- Steadies five glass bottles and a wash well while a needle enters and leaves them, the bottles through slit septa.
- Positions in mm from the plate's middle: 57 mm bottles at (−66, −46), (1.5, −46), (69, −46); 86 mm bottles at (±53, 31); the well, 20 mm across, at (0, 62).
- The bottles stand on a base 8 mm thick. Their sides are straight up to 68 mm above it at least.
- Four posts, 39.5 mm high and 15 mm across, stand on the base at (±103, ±69). M4 × 60 countersunk screws pass down through plate and posts into the base, and must not come out below.
- Room: x = −117 to 139, y = −90 to 86.
- Spilt DMF. Bottles are changed by hand, from above.
- 60 a year.

Bottles are lifted out from above, so each gets a round hole 1 mm larger than itself: 58, 87 and 21 mm. Set on the posts, the plate holds them between 39.5 and 52.5 mm above their feet, where all sides are still straight.

Its thickness follows from the screws. With 13 mm, a 60 mm screw reaches 60 − 52.5 = 7.5 mm into the 8 mm base: nearly full thread, and no tip below. The heads are countersunk flush, out of the way of hands and bottles.

The outline is 226 × 158 mm. It leaves at least 4 mm of rim outside the small bottles and 4.5 mm outside the large ones. The narrowest web, between a small and a large bottle, is 5.6 mm. At 13 mm thickness such webs are stiff enough to be bumped by a full bottle.

Polypropylene takes the solvent, and the whole piece is routed from plate from one side.

The model, in build123d:

```python
"""Bottle plate."""

from build123d import *

UP = (0, 0, 1)
SIDES = (-1, 1)
CLEAR = {2: 2.4, 3: 3.4, 4: 4.5, 5: 5.5}
SUNK_HEAD = 2.24  # diameters
BOTTLE_RACK_W = 226
BOTTLE_RACK_L = 158
BOTTLE_PLATE_T = 13
SMALL_BOTTLES, SMALL_D = [(k * 67.5 + 1.5, -46) for k in (-1, 0, 1)], 57
LARGE_BOTTLES, LARGE_D = [(s * 53, 31) for s in SIDES], 86
BOTTLE_POSTS = [(s * 103, t * 69) for s in SIDES for t in SIDES]
WELL = (0, 62)
WELL_D = 20


def facing(way, level, points):
    """Places on the face that looks along way and lies at level; a point gives the two other coordinates."""
    k = [abs(c) for c in way].index(1)
    return [Plane((*p[:k], level, *p[k:]), z_dir=way).location for p in points]


def turned(*points):
    """The solid that a profile of radii and heights sweeps about z."""
    return Solid.revolve(Face(Wire.make_polygon([(r, 0, z) for r, z in dict.fromkeys(points)])), 360, Axis.Z)


def cut(places, *steps):
    """Cuts a round hole at each place; a step is a diameter and its depth under the face."""
    with Locations(*places):
        add(turned((0, 0), *[(d / 2, -z) for d, z in steps], (0, -steps[-1][1])), mode=Mode.SUBTRACT)


def countersink(places, d, depth, sunk=0):
    mouth = SUNK_HEAD * d + 2 * sunk
    cut(places, (mouth, 0), (CLEAR[d], (mouth - CLEAR[d]) / 2), (CLEAR[d], depth))


with BuildPart() as plate:
    with BuildSketch():
        RectangleRounded(BOTTLE_RACK_W, BOTTLE_RACK_L, 6)
        for d, points in ((SMALL_D, SMALL_BOTTLES), (LARGE_D, LARGE_BOTTLES), (WELL_D, [WELL])):
            with Locations(*points):
                Circle((d + 1) / 2, mode=Mode.SUBTRACT)
    extrude(amount=BOTTLE_PLATE_T)
    countersink(facing(UP, BOTTLE_PLATE_T, BOTTLE_POSTS), 4, BOTTLE_PLATE_T)

result = plate.part
```
